The mop is a microfibre wrap on a rigid core, and this note covers the core. The wrap is 326 mm long, has a bore of 36 mm and is closed tight by its own seam.

Positions are from the middle of the roller. The end walls of the mop deck stand 165 mm out at each side. A round bearing boss, up to 27.6 mm across, reaches inward from each wall to 148 mm, inside the core. The roller floats 1 mm endways and must not touch walls or bosses.

Drive plugs will be bonded inside, with their mouths 147 mm out. They will be made to suit the core's bore, but need at least 30 mm of it.

The deck presses on the floor with about 20 N, and a jam puts 1.8 N m on the core. It is always damp, with mild detergent. One per robot, 2,000 a year.

Nothing here needs more than a straight tube, so I saw it from aluminium extrusion, 36 mm outside and 32 mm inside. Bare 6063 stands the damp and mild detergent.

The outside fits the wrap. The bore leaves 2.2 mm round the bearing bosses and gives the plugs 2 mm more than they ask for. Its length of 326 mm supports the whole wrap and stops 2 mm short of each end wall, twice the float.

Stiffness is ample: 20 N spread over the 294 mm between the plugs' mouths bends it by less than 0.01 mm. A steel tube of this size would weigh about 0.55 kg instead of 0.19 kg, for no gain.

There are no holes or grooves. The plugs are bonded, and the wrap grips the plain surface.

The part in CadQuery (millimetres):

```python
"""Roller core."""

import cadquery as cq

MOP_HALF = 163

CORE_D = 36
CORE_BORE = 32

result = (
    cq.Workplane("XY")
    .workplane(offset=-MOP_HALF)
    .circle(CORE_D / 2)
    .circle(CORE_BORE / 2)
    .extrude(2 * MOP_HALF)
)
```
